We need the plate that closes the underside of a small quadcopter's frame. Four arm roots, each 4 mm thick and up to 19.5 mm wide, run outward from the centre at 39 degrees to the x axis. They are clamped between your plate and a main plate above.

Datum: frame centre, x across, y fore and aft. M3 screws come up from below at (±24.1, ±19.5) and (±15.25, ±15.25). A loose centring key lies between the roots, as thick as they are, with a 19 mm hole in its middle; your plate must keep it from dropping out.

Each motor lifts 14.5 N at 114.5 mm from the centre. That pushes the root down on your plate with up to 127 N at the inner screw, if the arm pivots about the outer one.

The arms' undersides stand 5 mm above the ground, and the screw heads take 1.65 of that. It is used outdoors and lands hard. Every gram counts. 400 a year.

The load sits at eight screws along two diagonals, so the plate only needs material there. I make it a cross: four ears joined through a centre that narrows to about 19 mm fore and aft and 29 mm across. It weighs about 11 g, where a full 64 × 55 mm rectangle would weigh nearly 20. The limbs still pass under the key and hold it in.

Each ear ends in an 8 mm radius centred on its outer screw, which leaves 6.4 mm of metal round the hole.

The material is 7075-T6, for strength in a thin sheet that lands on stones. At 2 mm thick, the plate and screw heads use 3.65 of the 5 mm and leave 1.35 mm over flat ground. A 3 mm plate would leave 0.35.

The outline and the 3.2 mm clearance holes are all cut by laser in one pass, with no tooling and no bends.

The part in CadQuery (millimetres):

```python
"""Lower plate."""

import math
import cadquery as cq

MOTOR_X, MOTOR_Y = 89, 72
ARM_ANGLE = math.degrees(math.atan2(MOTOR_Y, MOTOR_X))
CORNERS = [(-1, -1), (1, -1), (1, 1), (-1, 1)]  # signs of x and y in the plate's four quarters
PLATE_T = 2
M3_CLEAR = 3.2
EAR_SCREW = 31
STACK_PITCH = 30.5  # standard 30.5 x 30.5 board stack
EAR_Y = 27.5
EAR_X, EAR_R = 40.5, 8
CORNER_R = 4
LOWER_CROTCH, LOWER_SHOULDER, LOWER_FLANK, LOWER_WAIST = 8, 21, (27.5, 10.9), 11.5  # the lower plate is a cross between its ears


def polar(r, degrees):
    return r * math.cos(math.radians(degrees)), r * math.sin(math.radians(degrees))


STACK_HOLES = [(sx * STACK_PITCH / 2, sy * STACK_PITCH / 2) for sx, sy in CORNERS]
EAR_HOLES = [(sx * polar(EAR_SCREW, ARM_ANGLE)[0], sy * polar(EAR_SCREW, ARM_ANGLE)[1]) for sx, sy in CORNERS]

quarter = [LOWER_FLANK, (EAR_X, EAR_Y), (LOWER_SHOULDER, EAR_Y)]
right = [(x, -y) for x, y in reversed(quarter)] + [(LOWER_WAIST, 0)] + quarter + [(0, LOWER_CROTCH)]

result = (
    cq.Workplane("XY")
    .polyline(right + [(-x, -y) for x, y in right])
    .close()
    .extrude(PLATE_T)
    # the ear tips are the outermost corners
    .edges("|Z and (not (>X or <X))")
    .fillet(CORNER_R)
    .edges("|Z and (>X or <X)")
    .fillet(EAR_R)
    .faces(">Z")
    .workplane(origin=(0, 0, 0))
    .pushPoints(STACK_HOLES + EAR_HOLES)
    .hole(M3_CLEAR)
)
```
